This part closes the rear of an ankle trainer's drive box and takes the thrust of its actuator. It joins two 3 mm side plates whose outer faces are 150.4 mm apart. Each side ends in a tongue 41.8 mm high, with its corners rounded to 4 mm. Under the tongue the side plate steps down by 3 mm, 10 mm short of the tongue's end. Above the tongue the side plate rises further, but stops 4.5 mm short of the tongue's end. The sides are welded on.

The actuator's bracket, 24 mm wide and 31 mm high, sits on the inner face, 44 mm to one side of the middle and at half the tongue's height. Four M3 countersunk screws hold it, on a pattern 9 mm across and 23 mm high. At worst it pushes or pulls with 770 N. The outer face may rest on a bed, so nothing may stand out from it. 2,000 are made a year.

The load sits 31 mm from one side plate, so this is a beam 150 mm long: 770 × 31.2 × 119.2 / 150.4 = 19 N m. A flat 3 mm plate 48 mm high has a section modulus of 72 mm³ and would see 264 MPa, which is beyond the yield of 5052-H32. Bending a lip 13 mm deep along each long edge brings the stress to about 80 MPa, at the edges of the lips.

So it is a laser-cut channel with two bends, in an alloy that bends and welds well. The inside radius is 4 mm, which leaves a flat of 34 mm for the 31 mm bracket.

The tongues slide in between the lips. The lower lip runs the full width and carries them. The upper lip is cut away over the last 3 mm at each end, where the side plates rise past it. The four 3.4 mm holes are countersunk from outside, so the screws lie flush.

CAD program (FreeCAD, mm):

```python
"""End plate. A channel that takes the tongues of both box sides; its upper lip lies between them.

X and Z count from the trainer's ankle axis, and Y from the middle of the box: the outer face lies at x = 231, and its half height at z = -28.
"""

import math
import FreeCAD as App
import Part
from FreeCAD import Vector

NEAR, FAR = -1, 1
SIDES = (NEAR, FAR)
SHEET, BEND_RADIUS = 3, 4
BEND = SHEET + BEND_RADIUS
RING_GAP = 1.8
STAND_HALF = 80
BOX_HALF = STAND_HALF - SHEET - RING_GAP
M3_CLEAR = 3.4
M3_SINK = 6.72
WEB_OUT, WEB_TOP, WEB_BOTTOM, WEB_LIP = 231, -4, -52, 13
WEB_MIDDLE = (WEB_TOP + WEB_BOTTOM) / 2
LIP_END = WEB_OUT - WEB_LIP
SIDE_END = WEB_OUT - BEND - 0.5
LINKAGE_Y = NEAR * 44
ANCHOR_SCREWS = (9, 23)


def channel(half, back, rim, length_half, thickness=SHEET, radius=BEND):
    """A U by its outer sizes: its back lies at back, and its legs end at rim."""
    inside = back + math.copysign(thickness, rim - back)
    points = [
        (rim, -half), (back, -half), (back, half), (rim, half),
        (rim, half - thickness), (inside, half - thickness),
        (inside, thickness - half), (rim, thickness - half),
    ]
    points = [Vector(x, -length_half, z) for x, z in points]
    section = Part.Face(Part.makePolygon(points + points[:1]))
    solid = section.extrude(Vector(0, 2 * length_half, 0))
    for x, r in ((back, radius), (inside, radius - thickness)):
        # The long edges have their centres at y = 0
        corners = [e for e in solid.Edges
                   if abs(e.CenterOfMass.y) < 0.01 and abs(e.CenterOfMass.x - x) < 0.01
                   and e.BoundBox.YLength > length_half]
        solid = solid.makeFillet(r, corners)
    return solid


ANCHOR_HOLES = [(a * ANCHOR_SCREWS[0] / 2, b * ANCHOR_SCREWS[1] / 2) for a in SIDES for b in SIDES]
WEB_SCREWS = [(LINKAGE_Y + y, WEB_MIDDLE + z) for y, z in ANCHOR_HOLES]

plate = channel((WEB_TOP - WEB_BOTTOM) / 2, WEB_OUT, LIP_END, BOX_HALF)
plate.translate(Vector(0, 0, WEB_MIDDLE))

for side in SIDES:
    corner = Vector(SIDE_END - WEB_LIP, side * BOX_HALF - SHEET, WEB_TOP - SHEET)
    plate = plate.cut(Part.makeBox(WEB_LIP, 2 * SHEET, 2 * SHEET, corner))

# The screws of the actuator's bracket lie flush in the outer face
inward = Vector(-1, 0, 0)
for y, z in WEB_SCREWS:
    head = Vector(WEB_OUT, y, z)
    plate = plate.cut(Part.makeCylinder(M3_CLEAR / 2, SHEET, head, inward))
    # A 90 degree countersink is as deep as its radius shrinks
    plate = plate.cut(Part.makeCone(M3_SINK / 2, M3_CLEAR / 2, (M3_SINK - M3_CLEAR) / 2, head, inward))

result = plate.removeSplitter()
Part.show(result)
```
